- A recess in a charging post's side, from which the car's lead comes out sheltered from rain.
- Datum: the side wall's outer face (x = 0, outward positive), ground (z = 0), the wall's middle (y = 0).
- An M25 cable gland seats at x = −15, z = 508. Its axis points outward, 30 degrees below horizontal.
- The gland's hexagon is 30 across flats and it stands 30 high. Its locknut goes on from inside the post.
- An open-ended 30 mm spanner must turn on it from outside.
- The recess is welded all round behind the wall, whose inner face is at x = −1.5. The wall's opening is 76 wide, from z = 459 to 531.
- It carries the lead's weight and a driver's tugs, and must hold no water. The post is IP54.
- Yearly need: 4,000.

A folded box would have seams at its lowest corners, just where water runs. At 4,000 a year I can draw floor, cheeks and sill in one from 1.5 mm DC01, then trim the rim to the wall's slope and pierce the floor.

The draw follows the gland's axis, so the floor is square to the gland and the sill is parallel to it. The sill therefore falls outward at 30 degrees and drains by itself, while the floor faces down and out of the rain.

Inside, the pocket is 76 wide and reaches 36 below the axis, for the spanner's head. Above the axis the floor meets the wall after 27 mm, and the cheeks run out to nothing there. The lower corners are R20 and the floor's edge R4, for the draw. The gland's hole is 25.3.

The part in OpenSCAD (millimetres):

```openscad
// Gland pocket. A seamless drawn scoop, welded all round behind the side wall; the gland seats on its floor at z = 0.
// The axes are the gland's, not the post's: from the middle of its seat z runs outward along its axis, y up the floor and x across the wall.

$fn = 96;
eps = 0.01;

T = 1.5;  // sheet of the enclosure
BEND_R = 1.5;
FOLD = BEND_R + T;
WIDTH = 240;
GLAND_D = 25;
GLAND_LENGTH = 30;  // from its seat to its tip
GLAND_PLAY = 0.3;
GLAND_TIP = 131;  // from the middle of the enclosure
GLAND_SLOPE = 30;
POCKET_W = 76;  // the head of a 30 spanner turns in it
POCKET_BELOW = 36;
POCKET_R = 20;
POCKET_FLOOR_R = 4;

GLAND_AT = GLAND_TIP - GLAND_LENGTH * cos(GLAND_SLOPE);
POCKET_ABOVE = (WIDTH / 2 - T - GLAND_AT) / sin(GLAND_SLOPE);
POCKET_SILL = (POCKET_ABOVE + POCKET_BELOW) * tan(GLAND_SLOPE);

// An upright post with the radius of the pocket's corners and a rounded foot.
module corner_post(gap, top) {
    rotate_extrude()
        hull() {
            translate([POCKET_R - POCKET_FLOOR_R, POCKET_FLOOR_R])
                circle(r = POCKET_FLOOR_R + gap);
            translate([0, -gap])
                square([POCKET_R - POCKET_FLOOR_R, top + gap]);
            translate([0, POCKET_FLOOR_R])
                square([POCKET_R + gap, top - POCKET_FLOOR_R]);
        }
}

// The solid that the gland pocket is drawn over, grown by a gap; it runs on above the pocket and beyond the wall.
module pocket_form(gap, run_out) {
    hull()
        for (x = [-1, 1] * (POCKET_W / 2 - POCKET_R),
             y = [POCKET_R - POCKET_BELOW, POCKET_ABOVE + run_out])
            translate([x, y, 0])
                corner_post(gap, POCKET_SILL + run_out);
}

// All that lies beyond the inner face of the side wall.
module beyond_wall(size = 200) {
    translate([0, POCKET_ABOVE, 0])
        rotate([-GLAND_SLOPE, 0, 0])
            translate([-size / 2, -size / 2, 0])
                cube(size);
}

module pocket() {
    difference() {
        pocket_form(T, 2 * FOLD);
        pocket_form(0, 3 * FOLD);
        beyond_wall();
        translate([0, 0, -T - eps])
            cylinder(d = GLAND_D + GLAND_PLAY, h = T + 2 * eps);
    }
}

pocket();
```
